Three of an underwater vehicle's thrusters lie among loose cables. Their outlets need a cover that neither a loop of 6 mm cable nor a finger can enter. Heights run outward from the flat land on the duct's end.

- Land: out to radius 46. A spigot of radius 42.4 rises 8 mm from it; its opening is 40 mm in radius.
- Three barbs on the spigot at 0, 120 and 240 degrees, each 16 degrees wide: root radius 43, tip 43.8 between heights 3.2 and 4.2, sloping back to the root at 2.4 and 6.
- A notch in the land under each barb takes a screwdriver.
- The turning shaft ends at 8 mm, on the axis. The propeller's blades reach to 6 mm below the land.
- Bear a knock of 50 N in the middle; cost little of the 23 N of thrust.
- On and off without loose fasteners.
- Fresh water; six a year.

The barbs ask for a ring that can spring, and six a year ask for no tooling, so it is sintered from PA12, axis upright. The rim's skirt has a radius of 43.2 mm and passes the 43.8 mm barbs by going 0.6 mm out of round at each. A groove inside then drops over them, with about 1.7 mm of wall left behind it.

Three spokes, 3 mm wide and 4 high, join the rim to a 16 mm hub ring. A 50 N knock puts 16.7 N on each over 33 mm. With the hub guiding their ends, that is 275 N mm on 8 mm³, or 34 MPa. They start at 10 mm height, 2 mm clear of the shaft.

Four thin rings at radii 14.3, 21.2, 28.1 and 35 keep every radial gap under 6 mm, narrower than the cable itself. They are only 1.2 mm wide, for about 1.7 N of lost thrust by estimate, or 7%. Three thin ribs tie them to the hub. These point at the barbs but stop at the outer ring, because a rib reaching the rim there would keep it from springing.

A slim finger sets the number of rings. Two would stop the cable but leave gaps of 11.9 mm, and the blades turn 20 mm behind the grille's outer face, where ISO 13857 wants 100 mm for slots of 10 to 12 mm. Three would leave about 7 mm, for which it wants 20 mm: just enough for the blades, but the propeller's hub ends level with the land, only 14 mm behind that face. Slots of 4 to 6 mm want 10 mm, so four rings guard both. The hub ring's bore is 6 mm, because the shaft turns 6 mm behind its outer face: a round hole of that size wants 5 mm, where one of 10 mm would want 20.

CAD program (FreeCAD, mm):

```python
"""Duct guard; the duct's land is at z = 160. For the thrusters among the leads: the grille passes neither a bight of cable nor a finger. Its ribs end short of the rim, which must spring."""

import math

import FreeCAD as App
import Part
from FreeCAD import Vector

THRUSTER_L = 175
DUCT_D = 95
THROAT_R = 39.3
GUARD_Z = 160
DUCT_END = 168
SNAP_R = 43
SNAP_BARB = 0.8
SPOKE_W, SPOKE_H, GUARD_HUB_D = 3, 4, 16  # the guard's spokes bear a knock of 50 N
GUARD_BORE = 6  # keeps a finger off the turning shaft
GRILLE_RINGS, GRILLE_W = (14.3, 21.2, 28.1, 35), 1.2  # of the grille: gaps under 6, for 1.7 N of thrust

ORIGIN, AXIS_Z = Vector(0, 0, 0), Vector(0, 0, 1)
BASE = Vector(0, 0, THRUSTER_L - 5)


def spokes(start, length, width, start_angle=0):
    """Three radial bars that begin at the radius start."""
    bar = Part.makeBox(length, width, SPOKE_H, BASE + Vector(start, -width / 2, 0))
    return [bar.rotated(ORIGIN, AXIS_Z, start_angle + i * 120) for i in range(3)]


def make_surge_duct_guard():
    """Springs out of round over the nozzle's three barbs, with about 50 N at each; 65 N in a notch lifts it back over a barb's 45 degree ramp."""
    r, skirt, groove = DUCT_D / 2 - 1.5, SNAP_R + 0.2, SNAP_R + SNAP_BARB + 0.2
    points = [Vector(x, 0, z) for x, z in (
        (THROAT_R + 1.7, THRUSTER_L - 2), (THROAT_R + 0.7, DUCT_END + 0.2), (skirt, DUCT_END + 0.2),
        (skirt, GUARD_Z + 6.4), (groove, GUARD_Z + 4.6), (groove, GUARD_Z + 3.1), (skirt, GUARD_Z + 2.3),
        (skirt, GUARD_Z + 1), (skirt + 0.5, GUARD_Z), (r, GUARD_Z), (r - 1, THRUSTER_L - 2))]
    half_chord = (points[-1] - points[0]).Length / 2
    rise = 2.01 - math.sqrt(2.01**2 - half_chord**2)
    crown = (points[0] + points[-1]) * 0.5 + Vector(0, 0, rise)
    arc = Part.Arc(points[-1], crown, points[0]).toShape()
    outline = Part.Wire(Part.makePolygon(points).Edges + [arc])
    rim = Part.Face(outline).revolve(ORIGIN, AXIS_Z, 360)

    hub = Part.makeCylinder(GUARD_HUB_D / 2, SPOKE_H, BASE)
    bore = Part.makeCylinder(GUARD_BORE / 2, SPOKE_H + 2, BASE - Vector(0, 0, 1))
    spider = hub.multiFuse(spokes(0, SNAP_R, SPOKE_W, start_angle=60)).cut(bore)
    return rim.fuse(spider).removeSplitter()


grille = []
for radius in GRILLE_RINGS:
    outer = Part.makeCylinder(radius + GRILLE_W / 2, SPOKE_H, BASE)
    inner = Part.makeCylinder(radius - GRILLE_W / 2, SPOKE_H + 2, BASE - Vector(0, 0, 1))
    grille.append(outer.cut(inner))
grille += spokes(GUARD_HUB_D / 2 - 1, GRILLE_RINGS[-1] - GUARD_HUB_D / 2 + 1, GRILLE_W)

result = make_surge_duct_guard().multiFuse(grille).removeSplitter()
Part.show(result)
```
